We need the upper, hollow side of a drone's left flap, 100 a year. A flat 1 mm skin closes it underneath and carries the hinge, horn and vent.

Datum: the hinge line at the inboard end. The flap is 415.5 mm long, and reaches 76 mm behind the hinge inboard and 68 mm outboard. Its top continues the wing's upper surface, 16 to 17.5 mm above the underside at the hinge and thinning to the trailing edge. The hinge tape needs the first 5.5 mm of the skin free. The wing's upper skin overhangs the hinge by 4.5 mm.

The flap swings 35° down. When it is up, an 18 mm tail boom lies across it, 256 mm outboard, with its axis 18.3 mm above the hinge and parallel to the flat skin. They mustn't touch. Air load is about 8 N, spread out. Sun and 40 °C. It should weigh as little as possible.

Eight newtons over 415 mm need little strength, so weight decides. I form the shell from 0.7 mm ASA sheet, which ends up about 0.5 mm thick; bonded to the flat skin it becomes a closed, stiff wedge. ASA stands the sun.

It is open underneath and lifts off a simple tool. The front and trailing-edge walls lean by 5° and the ends by half of that, for release. The front wall starts 5.5 mm behind the hinge, clear of the tape. Leaning back, it also clears the wing's overhang, and swings away from it as the flap goes down.

At the front the boom lies deeper than the flap's top. I form a round groove there with a radius of 9.7 mm, which leaves 0.7 mm round the 18 mm tube. Further aft the top falls away under the boom, so two raised edges carry the groove on as a cradle and fair the gap.

The part in FreeCAD (millimetres):

```python
"""Left flap shell. The origin lies on the hinge line, 179 mm outboard of its inboard end; x runs aft, y inboard and z up."""

import math
import FreeCAD as App
import Part
from FreeCAD import Vector

TOP, BOTTOM = 1, -1
BOND = 0.15  # epoxy line between a skin and what it covers
WING_SKIN = 1
EDGE = 0.7  # half the thickness of a trailing edge

WING_Z, INCIDENCE, DIHEDRAL = 266.6, 3, 1
SADDLE_Y = 66
JOINT_Y = 447
JOINT_GAP = 0.3
UPPER_SLOPE = 0.16
LOWER_SLOPE = math.tan(math.radians(INCIDENCE))  # its straight rear lies level, like the boom
CENTRE_Y = (BOND, JOINT_Y - JOINT_GAP)
CENTRE_TRAIL = (284, 236)
BOOM_Y = 323
BOOM_Z = 276.5
CRADLE_R, CRADLE_Z, CRADLE_HALF = 9.7, -4, 10.5  # fairing under the boom on each flap
FLAP_Y = (1.5, 417)
FLAP_HINGE = (208, 171)
ROD_Y = 180
HINGE_LAND = 5.5
HINGE_THICK = 0.2
SHELL, SHELL_DRAFT = 0.5, 5
WING = App.Placement(Vector(0, 0, WING_Z), App.Rotation(Vector(0, 1, 0), INCIDENCE))
HALF = WING * App.Placement(Vector(0, SADDLE_Y, 0), App.Rotation(Vector(1, 0, 0), DIHEDRAL))
BOOM = App.Placement(Vector(0, BOOM_Y, BOOM_Z), App.Rotation())


def between(y, y0, y1, values):
    return values[0] + (values[1] - values[0]) * (y - y0) / (y1 - y0)


def trail_at(y):
    return between(y, *CENTRE_Y, CENTRE_TRAIL)


def hinge_x(y):
    return between(y, *FLAP_Y, FLAP_HINGE)


def slope_height(face, trail, x, inset=0.0):
    """Height of the straight rear of one face."""
    slope = UPPER_SLOPE if face == TOP else LOWER_SLOPE
    return EDGE + slope * (trail - x) - inset * math.hypot(1, slope)


def face_plane(face, inset=0.0):
    """A point on the flat rear of one face, and its normal upward."""
    a, b, c = [Vector(trail - ahead, y, face * slope_height(face, trail, trail - ahead, inset))
               for y, trail, ahead in ((CENTRE_Y[0], CENTRE_TRAIL[0], 0),
                                       (CENTRE_Y[1], CENTRE_TRAIL[1], 0),
                                       (CENTRE_Y[0], CENTRE_TRAIL[0], 50))]
    return a, (b - a).cross(c - a).normalize()


def hinge_frame():
    """In the panel: y along the hinge strip's middle, x aft along the hinged skin, the origin level with the horn."""
    def on_strip(y):
        x = hinge_x(y)
        return Vector(x, y, BOTTOM * slope_height(BOTTOM, trail_at(y), x, WING_SKIN + BOND + HINGE_THICK / 2))

    normal = face_plane(BOTTOM)[1]
    along = (on_strip(FLAP_Y[1]) - on_strip(FLAP_Y[0])).normalize()
    return App.Placement(on_strip(ROD_Y), App.Rotation(along.cross(normal), along, normal, "ZXY"))


def trim(shape, at, normal):
    """What lies on the side of a plane that its normal points to."""
    space = Part.makeBox(4000, 4000, 4000, Vector(-2000, -2000, 0))
    space.Placement = App.Placement(at, App.Rotation(Vector(0, 0, 1), normal))
    return shape.common(space)


def shell_body(inset=0.0):
    """The wedge of a control surface in its hinge's frame, running on past its open side."""
    frame = hinge_frame()
    local = frame.inverse()
    draft = math.tan(math.radians(SHELL_DRAFT))
    back, back_normal = face_plane(TOP, inset)
    edge = [local.multVec(Vector(trail_at(y) - inset, y, 0)) for y in FLAP_Y]
    front_normal = Vector(1, 0, -draft)
    edge_normal = Vector(0, 0, 1).cross(edge[1] - edge[0]).normalize() - Vector(0, 0, draft)
    walls = [(local.multVec(back), local.Rotation.multVec(back_normal) * -1),
             (Vector(HINGE_LAND + inset, 0, 0), front_normal),
             (edge[0], edge_normal)]
    for y, way in ((FLAP_Y[0], 1), (FLAP_Y[1], -1)):
        walls.append((local.multVec(Vector(hinge_x(y), y + way * inset, frame.Base.z)),
                      local.Rotation.multVec(Vector(0, way, 0)) - Vector(0, 0, draft / 2)))
    wedge = Part.makeBox(300, 2000, 40, Vector(-150, -1000, -2 - inset))
    for at, normal in walls:
        wedge = trim(wedge, at, normal)

    # the cradle that fairs the boom when the flap is up
    boom = local * HALF.inverse() * BOOM
    aft = boom.Rotation.multVec(Vector(1, 0, 0))
    half, crown = CRADLE_HALF - 0.7 * inset, CRADLE_Z - inset
    corners = [(-half, crown), (-half - 9, crown - 30), (half + 9, crown - 30), (half, crown), (-half, crown)]
    profile = Part.makePolygon([boom.multVec(Vector(170, y, z)) for y, z in corners])
    cradle = Part.Face(profile).extrude(aft * 120)
    cradle = trim(cradle, Vector(0, 0, -2 - inset), Vector(0, 0, 1))
    cradle = trim(cradle, Vector(HINGE_LAND + inset + 1.5, 0, 0), front_normal)
    cradle = trim(cradle, edge[0] - Vector(1.5, 0, 0), edge_normal)
    rod = Part.makeCylinder(CRADLE_R + inset, 120, boom.multVec(Vector(170, 0, 0)), aft)
    return wedge.fuse(cradle).removeSplitter().cut(rod)


piece = trim(shell_body(), Vector(0, 0, -HINGE_THICK / 2), Vector(0, 0, 1))
piece = piece.cut(shell_body(SHELL)).removeSplitter()

result = piece.mirror(Vector(0, 0, 0), Vector(0, 1, 0))
Part.show(result)
```
